At the bottom of each pipetting probe I need a nozzle that does three jobs: hold a disposable conductive tip, join it electrically to the steel stem above, and connect the liquid line without a leak.

The stem's lower face is zero. The stem is 4 mm thick, with an M3 thread 6 mm deep and, from about 7 mm up, a 1.7 mm bore. The line is PTFE tube, 1.6 mm outside and 0.76 mm inside, and it can be fed up through the stem from below. The tip's socket is 4.8 mm at the mouth and narrows by roughly 0.1 mm per millimetre. A sleeve with a 5.2 mm bore comes down from zero to 7 mm below and must push the tip clean off. Its return spring, 4.2 mm inside and 5 mm outside, stands round the stem and rests on the nozzle.

Pressing a tip on takes up to 60 N. Labs will change nozzles themselves, with small hand tools. 1,600 a year.

The leak-tight joint sets the shape. A 1.2 mm spigot, with a 0.7 mm point to start it, is pushed into the tube by hand before assembly. It spreads the PTFE to about 1.85 mm. Drawn into the stem's 1.7 mm bore, the tube's wall is squeezed from 0.325 to 0.25 mm, by 23%, so the stem itself is the clamp. The squeeze begins about 2.2 mm before the nozzle is home, so its last four or five turns drag on the squeezed tube. Whether the PTFE takes that and stays tight must be tried on the first nozzles.

An M3 shank, 5 mm long with a 1 mm relief at its root, pulls the nozzle up to its shoulder. The 60 N then passes through metal, about 11 MPa on the stem's face, and so does the sensing signal.

The nose is 6 mm long and tapers from 5.0 to 4.4 mm. At the top it stands out 0.5 mm all round the stem, as a seat for the spring. The sleeve's 7 mm stroke passes its end, so the tip drops off. A flat for a spanner would spoil the seal, so the mouth has a 1.5 mm hexagon socket instead, 2.2 mm deep.

It is turned from 303 bar, thread end first, then held by the thread for the nose. The socket is broached.

The model, in FreeCAD:

```python
"""Probe mandrel. It is pushed into the tube in the open; the tube is then fed up through the stem, and turns with the mandrel as it is screwed in, until the stem's bore squeezes it."""

import math
import FreeCAD as App
import Part
from FreeCAD import Vector

UP = Vector(0, 0, 1)

PROBE_NOSE, PROBE_SHANK = (5, 6, 1), (3, 5)  # diameter, length and bore; thread and length
SPIGOT, SPIGOT_POINT = (1.2, 5.3, 0.5), (0.7, 1.8)  # diameter, length and bore; its point enters the tube, and the stem's bore squeezes the spread tube's wall by 23%
PROBE_SOCKET, PROBE_RELIEF = (1.5, 2.2), (2.3, 1)  # the mouth takes a hexagon key, for 0.25 N m; the thread's relief


def blind_hole(d, start, way, depth, point=140):
    """A hole that ends in the drill's point."""
    drill = Part.makeCylinder(d / 2, depth, start, way)
    tip = Part.makeCone(d / 2, 0, d / 2 * math.tan(math.radians(90 - point / 2)), start + way * depth, way)
    return drill.fuse(tip)


def turned(profile):
    """Revolves corners (radius, z) about the z axis."""
    points = [Vector(r, 0, z) for r, z in profile]
    face = Part.Face(Part.makePolygon(points + points[:1]))
    return face.revolve(Vector(0, 0, 0), UP, 360)


def probe_mandrel_outline():
    (d, long, _), (shank, shank_l), (spigot, spigot_l, _), (point, point_l) = PROBE_NOSE, PROBE_SHANK, SPIGOT, SPIGOT_POINT
    top = shank_l + spigot_l
    return [(d / 2 - 0.8, -long), (d / 2 - 0.3, 0.8 - long), (d / 2, 0), (shank / 2, 0), (shank / 2, shank_l - 0.35), (shank / 2 - 0.35, shank_l), (spigot / 2, shank_l),
            (spigot / 2, top - point_l), (point / 2, top)]


MANDREL_BORE_Z = PROBE_SHANK[1] - 0.6  # where the nose's bore meets the spigot's


def hexagon(across, span):
    radius = across / 2 / math.cos(math.radians(30))
    points = [Vector(radius * math.cos(math.radians(60 * i)), radius * math.sin(math.radians(60 * i)), span[0]) for i in range(6)]
    return Part.Face(Part.makePolygon(points + points[:1])).extrude(UP * (span[1] - span[0]))


(_, long, bore), (relief, wide), (key, deep), corners = PROBE_NOSE, PROBE_RELIEF, PROBE_SOCKET, probe_mandrel_outline()
mandrel = turned([(SPIGOT[2] / 2, -long), *corners[:3], (relief / 2, 0), (relief / 2, wide), (PROBE_SHANK[0] / 2, wide), *corners[4:], (SPIGOT[2] / 2, corners[-1][1])])
mandrel = mandrel.cut(blind_hole(bore, Vector(0, 0, -long), UP, long + MANDREL_BORE_Z))
mandrel = mandrel.cut(blind_hole(key, Vector(0, 0, -long), UP, deep + 0.5))
mandrel = mandrel.cut(hexagon(key + 0.04, (-long, deep - long)))

result = mandrel
Part.show(result)
```
